We need the side-hung door of a consumer unit, opened with one finger at 5 to 25 N.

Datum: centre of the cover, z = 0 at the wall, mm. The cover's panel is at z = 7, between bands at y = ±139.5. On its right stands a hinge leaf, 156 long, 8.6 thick and up to z = 21.8, with pivots 4.5 across and 3 long on its ends, on the axis x = 142.5, z = 17.5. On its left a rebate runs from x = −147.5 to −145.5, floor at z = 2.5; the panel's edge there is a lip 0.5 thick, with slots behind it at y = ±55, 6.4 long. Toggles reach z = 17.

The front continues the bands: 295 wide, z = 23 at mid-height, falling to 13 at y = ±139.

The open edge must bear 40 N downwards. Shut, no 1 mm wire may pass, and drips must stay out. Glow wire is 650 °C. Mould cores may slide inside the part, not outside. Quantity: 50,000 a year.

A catch and hinge without extra parts suit a moulding, so the door is ABS V0, 2 mm thick. Only the free rim is 1 mm: it drops into the rebate and acts as the catch's spring. Two beads inside it reach 1.1 mm under the lip, with a 30° lead-in and a 45° releasing ramp. I estimate about 15 N to open, to be tested. Small bars sliding through the core form the beads. A scoop 3.5 deep gives the finger its hold.

A notch clears the leaf. The lug at each end has a 4.7 seat behind a 4.1 mouth, so it snaps over the pivot. A cup ties its jaws together; the lips stop 1.75 short of the cup and can spring. At 40 N each lug carries about 40 x 290 / 160 = 73 N.

Beside the bands the rims lie 0.2 off the panel, slope 4° to shed drips forward and leave 0.8 mm for sag. The hinge side lies about 0.6 off. Either gap keeps a wire out.

CAD program (CadQuery, mm):

```python
"""Door."""

from math import radians, sqrt, tan
import cadquery as cq

WIDTH = 295
HEIGHT = 366
WALL = 2
RIB = 1.2
PLAY = 0.25
DRAFT = 1.5
RIB_DRAFT = 0.5
CROWN, TIP, KNEE_Y, BOW_R = 23, 6.5, 74, 200
CORNER_R, EDGE_R, BAND_TAPER = 7, 4.5, 1.5
PANEL_Z = 7
BAND_Y = 139.5
HINGE_X, HINGE_Z = 142.5, 17.5
LEAF_L = 156
LEAF_R = 4.3
PIVOT_D, PIVOT_L, PIVOT_PLAY, JAW_GAP, JAW_LEAD = 4.5, 3, 0.2, 4.1, 8  # moulded pivots, snapped into the lugs
JAW_LIP = 1.5  # the length of the lips that hold a pivot in
NOTCH_GAP, DOOR_GAP, DOOR_Z = 0.6, 0.8, 7.2  # the gap to the bands takes the door's sag
DRIP_SLOPE = 4  # the rims beside the bands shed drips to the front
LUG_FOOT, LUG_TOP, LUG_KNEE, HEM_L, HEM_Z = 10.5, 13, 12.5, 134, 18
CUP_R, CUP_Z = 4, 13.5
SCOOP_R, SCOOP_DEPTH, SCOOP_Z = 22, 3.5, 19.5
RIM_T, LEDGE_W, LEDGE_Z, LIP_T = 1, 2, 2.5, 0.5
BEAD_Y = 55
BEAD_L = 4
BEAD_R = 0.4
BEAD_GRIP, BEAD_LEAD, BEAD_RAMP = 1.2, 30, 45  # twice the scatter of the two mouldings; opens at about 15 N
RAMP = tan(radians(BEAD_RAMP))
NOTCH_X, NOTCH_L = HINGE_X - LEAF_R - NOTCH_GAP, LEAF_L + 2 * PLAY
CUP_Y = NOTCH_L / 2 + PIVOT_L + PLAY
LIP_X, LIP_Z, PAD_Z = LEDGE_W - WIDTH / 2, PANEL_Z - LIP_T, HEM_Z - PLAY
BEADS = [(0, BEAD_Y), (0, -BEAD_Y)]


def all_round(quarter):
    """An outline that is symmetric both ways, from its upper right quarter."""
    half = quarter + [(-x, y) for x, y in reversed(quarter)]
    return cq.Workplane().polyline(half + [(-x, -y) for x, y in half]).close().val()


def drafted(length, width, z, height, draft=DRAFT):
    """A block that narrows as it rises from the level z (or hangs, if height is negative)."""
    return cq.Workplane(origin=(0, 0, z)).rect(length, width).extrude(height, taper=draft)


def post(d, z, height, draft=RIB_DRAFT):
    """The same, round."""
    return cq.Workplane(origin=(0, 0, z)).circle(d / 2).extrude(height, taper=draft)


def span(length, width=2 * WIDTH, draft=RIB_DRAFT, top=CROWN + 1):
    """A drafted block that stands on the wall, this long and wide at the hinge's axis."""
    flare = 2 * HINGE_Z * tan(radians(draft))
    return drafted(width + flare, length + flare, 0, top, draft).translate((HINGE_X, 0, 0))


def bowed(inset, wider=0):
    """The whole front with the door shut; with an inset, the room inside it, which may be wider to the left."""
    half = (WIDTH + wider) / 2
    outline = all_round([(half, BAND_Y + CORNER_R), (half - BAND_TAPER, HEIGHT / 2)])
    if inset:
        outline = outline.offset2D(-inset, "intersection")[0]
    plan = (
        cq.Sketch()
        .face(outline)
        .vertices("<Y or >Y")
        .fillet(CORNER_R - inset)
        .reset()
        .vertices("<X or >X")
        .fillet(BOW_R - inset)
        .reset()
    )
    bow = (
        cq.Sketch()
        .face(all_round([(HEIGHT / 2, TIP), (KNEE_Y, CROWN)]))
        .vertices(">Y")
        .fillet(BOW_R - inset)
        .reset()
    )
    return (
        cq.Workplane()
        .placeSketch(plan)
        .extrude(CROWN + 1, taper=DRAFT)
        .intersect(cq.Workplane("YZ", origin=(0, 0, -inset)).placeSketch(bow).extrude(WIDTH, both=True))
        .faces()
        .filter(lambda f: f.normalAt().z > 0.9)
        .edges()
        .filter(lambda e: abs(e.Center().x) > 1 or abs(e.Center().y) > BAND_Y)
        .fillet(EDGE_R - inset)
        .translate((-wider / 2, 0, 0))
    )


def scoop(inset):
    """The finger's room behind the door's free edge; with an inset, its wall too."""
    draft = -RIB_DRAFT if inset else RIB_DRAFT
    return post(2 * (SCOOP_R + inset), LEDGE_Z, SCOOP_Z + inset - LEDGE_Z, draft).translate(
        (SCOOP_DEPTH - SCOOP_R - WIDTH / 2, 0, 0)
    )


def door_body(inset):
    """The front between the bands; its free rim is thinner than the rest."""
    width = 2 * (BAND_Y - DOOR_GAP - inset)
    return (
        drafted(2 * WIDTH, width, DOOR_Z, CROWN, DRIP_SLOPE)
        .union(drafted(2 * WIDTH, width, DOOR_Z, LEDGE_Z - DOOR_Z, 0))
        .intersect(bowed(inset, inset * (1 - RIM_T / WALL)))
        .cut(scoop(inset))
    )


def under_door():
    """Only the free rim drops into the rebate; the others lie close on the panel, and beyond the hinge they are rounded about its axis."""
    r, step = HINGE_Z - DOOR_Z, RIM_T + PLAY - WIDTH / 2
    return (
        cq.Workplane("XZ")
        .moveTo(step - PLAY / 2, 0)
        .lineTo(WIDTH, 0)
        .lineTo(WIDTH, HINGE_Z - r / 2)
        .lineTo(HINGE_X + r * sqrt(3) / 2, HINGE_Z - r / 2)
        .threePointArc((HINGE_X + r / 2, HINGE_Z - r * sqrt(3) / 2), (HINGE_X, DOOR_Z))
        .lineTo(step, DOOR_Z)
        .close()
        .extrude(HEIGHT, both=True)
    )


def jaws():
    """The pivots' seats in the lugs, open to the back through a narrower mouth."""
    seat = (PIVOT_D + PIVOT_PLAY) / 2
    neck = sqrt(seat ** 2 - (JAW_GAP / 2) ** 2) + PLAY
    half = [
        (JAW_GAP / 2, 0),
        (JAW_GAP / 2, -neck),
        (seat + PLAY / 2, -neck - (seat + PLAY / 2 - JAW_GAP / 2) / tan(radians(JAW_LEAD))),
        (seat + PLAY, -HINGE_Z),
    ]
    slot = (
        cq.Workplane("XZ", origin=(HINGE_X, 0, HINGE_Z))
        .polyline([(-x, z) for x, z in half] + half[::-1])
        .close()
        .extrude(CUP_Y, both=True)
        .moveTo(0, 0)
        .circle(seat)
        .extrude(CUP_Y, both=True)
    )

    # The lips stop short of the cup, so that they can spring over the pivot and off the mould's core
    relief = (
        cq.Workplane("XZ", origin=(HINGE_X, -CUP_Y, HINGE_Z))
        .polyline([(-seat, 0), (-seat - PLAY, -HINGE_Z), (seat + PLAY, -HINGE_Z), (seat, 0)])
        .close()
        .extrude(NOTCH_L / 2 + JAW_LIP - CUP_Y)
    )
    return slot.union(relief).union(relief.mirror("XZ"))


def bead():
    """The catch inside the door's free rim: a lead-in below, a releasing ramp above."""
    root, tip, z = RIM_T / 2 - WIDTH / 2, LIP_X + BEAD_GRIP, LIP_Z - BEAD_GRIP / RAMP - PLAY / 2
    return (
        cq.Workplane("XZ")
        .polyline([
            (root, LEDGE_Z),
            (tip - (z - LEDGE_Z) * tan(radians(BEAD_LEAD)), LEDGE_Z),
            (tip, z),
            (root, z + (tip - root) / RAMP),
        ])
        .close()
        .extrude(BEAD_L / 2, both=True)
        .edges(">X")
        .fillet(BEAD_R)
    )


door = door_body(0).cut(door_body(WALL))

# The notch for the leaf: a lug at each end, a cup behind it that ties its jaws together, and a hem between the lugs
notch = (
    cq.Workplane("XZ", origin=(WIDTH / 2, 0, 0))
    .polyline([(0, PANEL_Z), (-WALL, PANEL_Z), (-LUG_FOOT, LUG_KNEE), (-LUG_TOP, CROWN), (0, CROWN)])
    .close()
    .extrude(HEIGHT / 2, both=True)
    .intersect(drafted(2 * WIDTH, NOTCH_L + 2 * WALL, CROWN, -CROWN, RIB_DRAFT))
    .union(drafted(4 * CUP_R, 2 * (CUP_Y + RIB), CUP_Z, CROWN, -RIB_DRAFT).translate((HINGE_X + CUP_R, 0, 0)))
    .cut(span(HEM_L, draft=45, top=HEM_Z))
)

# A pad in the corner above each bead lets its slide lie low enough to pass under the hem
for x, y in BEADS:
    pad = drafted(2 * (LEDGE_W + BEAD_GRIP), BEAD_L, PAD_Z, CROWN, -RIB_DRAFT)
    notch = notch.union(pad.translate((x - WIDTH / 2, y, 0)))

door = (
    door.union(notch.intersect(door_body(WALL / 2)))
    .cut(span(NOTCH_L, 2 * (HINGE_X + LUG_TOP - NOTCH_X)).translate((LUG_TOP, 0, 0)))
    .cut(jaws())
    .cut(under_door())
)
for x, y in BEADS:
    door = door.union(bead().translate((x, y, 0)))

result = door
```
